- Protects a spinning laser scanner on top of a 4 kg floor robot that drives at 0.3 m/s and may hit furniture with it.
- Datum: the scanner's axis and the deck face it stands on, height 0.
- Scanner head: 60 in diameter, from 5.3 to 20 high. Its beams leave between 10.5 and 17.5 and need as free a view all round as possible.
- Scanner feet: within radius 36, 4 high.
- Deck: pilot holes for 2.2 screws at radius 46, at 90°, 212° and 328°.
- A cover over the deck has an 82.5 hole for the guard; its underside is 5.8 up.
- Height limit: 30. At about 32 the guard would touch the roof of the robot's washing station as the robot backs in, with its wheels up the ramp and its front caster still on the floor.
- Dust, indoor light.
- 50,000 wanted per year.

View and strength pull against each other. A slot from 10 to 18 mm up frees the beams, and six posts, 3.6 mm wide, carry the roof across it. At about 37.5 mm radius they block 6 × 3.6/236, or 9 % of the circle.

A knock brings ½ × 4 × 0.3² = 0.18 J. PC-ABS is chosen because it is tougher than plain ABS. The roof is 2 mm thick and 26 mm up, with 4 mm of air over the scanner, and its upper edge is rounded to slide off furniture.

The part is injection moulded without slides. Between the posts, core and cavity meet on a slight cone, which is why the lower ring stands 0.55 mm outside the 76 mm drum.

At its foot the ring is 81.2 mm across, so the cover fits round it with 0.65 mm a side. Three ears, 2 mm thick, reach out under the cover, which hides the screws.

The part in build123d (millimetres):

```python
"""Turret guard. About the lidar's axis; the deck face, the brief's height 0, is at z = 81 (DECK_TOP)."""

from math import acos, atan2, cos, degrees, dist, radians, sin
from build123d import *

DRAFT = 0.6
SCREW_HOLES = {2.2: (1.7, 2.5, 5), 2.9: (2.3, 3.2, 6), 3.5: (2.8, 3.9, 7.2)}  # tapping screw: pilot, clearance, boss
WALL = 2.2
DECK_Z = 78.8
DECK_TOP = DECK_Z + WALL
TURRET_D = 76
TURRET_TOP = 107
TURRET_SLOT = (91, 99)
TURRET_POSTS = 6
GUARD_EARS = (46, (90, 212, 328))
ADD = Mode.ADD
CUT = Mode.SUBTRACT


def polar(r, angle, about=(0, 0)):
    return about[0] + r * cos(radians(angle)), about[1] + r * sin(radians(angle))


def poly(*corners, r=0):
    face = Face(Wire.make_polygon(corners))
    face = -face if face.normal_at().Z < 0 else face
    return face.fillet_2d(r, face.vertices()) if r else face


def rect(x0, x1, y0, y1, r=0):
    (x0, x1), (y0, y1) = sorted((x0, x1)), sorted((y0, y1))
    return poly((x0, y0), (x1, y0), (x1, y1), (x0, y1), r=r)


def tile(w, h, at=(0, 0), r=0, turn=0):
    return rect(-w / 2, w / 2, -h / 2, h / 2, r).moved(Location(at, turn))


def disc(d, at=(0, 0)):
    return Face(Wire.make_circle(d / 2, Plane((*at, 0))))


def hull(*circles):
    """The outline of a belt laid anticlockwise round circles (centre, radius)."""
    pairs = list(zip(circles, circles[1:] + circles[:1]))
    normal = [degrees(atan2(q[1] - p[1], q[0] - p[0]) - acos((a - b) / dist(p, q))) for (p, a), (q, b) in pairs]
    edges = []
    for k, ((p, a), (q, b)) in enumerate(pairs):
        start, sweep = normal[k - 1], (normal[k] - normal[k - 1]) % 360
        edges.append(Edge.make_three_point_arc(*(polar(a, start + sweep * t, p) for t in (0, 0.5, 1))))
        edges.append(Edge.make_line(polar(a, normal[k], p), polar(b, normal[k], q)))
    return Face(Wire(edges))


def slot(a, b, w):
    return hull((a, w / 2), (b, w / 2))


def height(z, on):
    """Heights over Plane.XZ are given as y."""
    return -z if on == Plane.XZ else z


def prisms(sketches, z0, z1, lean=DRAFT, on=Plane.XY):
    """Sketches drawn at height z0 over a plane and carried to z1; they narrow by the lean on the way (widen, if it is negative)."""
    solids, z0, z1 = [], height(z0, on), height(z1, on)
    for face in (f for s in (sketches if isinstance(sketches, list) else [sketches]) for f in s.faces()):
        solid = Solid.extrude(face.moved(Pos(0, 0, z0)), (0, 0, z1 - z0))
        if lean:
            walls = [f for f in solid.faces() if abs(f.normal_at().Z) < 0.5]
            solid = solid.draft(walls, Plane((0, 0, z0), z_dir=(0, 0, z1 - z0)), lean)
        solids.append(solid.moved(on.location))
    return solids


def pad(sketches, z0, z1, lean=DRAFT, on=Plane.XY, mode=ADD):
    add(prisms(sketches, z0, z1, lean, on), mode=mode)


def posts(spots, d, z0, z1, lean=DRAFT, on=Plane.XY, mode=ADD):
    pad([disc(d, spot) for spot in spots], z0, z1, lean, on, mode)


def holes(spots, d, z0, z1, lean=0, on=Plane.XY):
    posts(spots, d, z0, z1, lean, on, CUT)


def lathed(*profile, on=Plane.XY):
    """The solid of a profile of (radius, z) corners; a third number rounds that corner."""
    face = poly(*((r, 0, height(z, on)) for r, z, *_ in profile))
    for r, z, size in (corner for corner in profile if len(corner) == 3):
        face = face.fillet_2d(size, [face.vertices().sort_by_distance((r, 0, height(z, on)))[0]])
    return Solid.revolve(face, 360, Axis.Z)


def turned(*profile, spots=((0, 0),), on=Plane.XY, mode=ADD):
    solid = lathed(*profile, on=on)
    add([solid.moved(on.location * Pos(*spot)) for spot in spots], mode=mode)


def finger(profile, x, w, root, tip, lean=DRAFT):
    """A profile of (y, z) corners, w wide about x at its root and drafted toward its tip."""
    return prisms(profile, x - w, x + w, 0, Plane.YZ)[0] & prisms(tile(w, 900, (x, 0)), root, tip, lean)[0]


def clear(spots, screw, z0, z1, on=Plane.XY):
    holes(spots, SCREW_HOLES[screw][1], z0, z1, 0, on)


TURRET_STEP = 0.55  # from the drum out to the ring under the slots


def within_turret():
    """All that lies within the cone from the drum's eave down to the ring's sill."""
    r, (sill, eave) = TURRET_D / 2, TURRET_SLOT
    return lathed((0, DECK_TOP), (r + 1.5, DECK_TOP), (r + 1.5, sill - 0.5), (r + TURRET_STEP, sill), (r, eave), (r - 1, eave + 1), (0, eave + 1))


r, (sill, eave) = TURRET_D / 2, TURRET_SLOT
with BuildPart() as part:
    turned((0, TURRET_TOP), (r - 0.3, TURRET_TOP, 3.5), (r, eave), (r - 2, eave), (r - 2.3, TURRET_TOP - 2, 1.8), (0, TURRET_TOP - 2))
    turned((r + TURRET_STEP + 0.1, DECK_TOP), (r + 2.6, DECK_TOP), (r + 2.4, sill, 1), (r + TURRET_STEP, sill))
    post = poly((r - 1.9, eave + 0.5), (r + 1.3, eave + 0.5), (r + 1.3, sill - 3), (r - 1.75, sill - 3))
    with PolarLocations(0, TURRET_POSTS):
        add(finger(post, 0, 3.6, eave + 0.5, sill - 3) & within_turret())
    ears = [polar(GUARD_EARS[0], turn) for turn in GUARD_EARS[1]]
    pad([slot(polar(r, turn), ear, 7) - disc(2 * r + 2) for ear, turn in zip(ears, GUARD_EARS[1])], DECK_TOP, DECK_TOP + 2, 0)
    clear(ears, 2.2, DECK_TOP, DECK_TOP + 2)

result = part.part
```
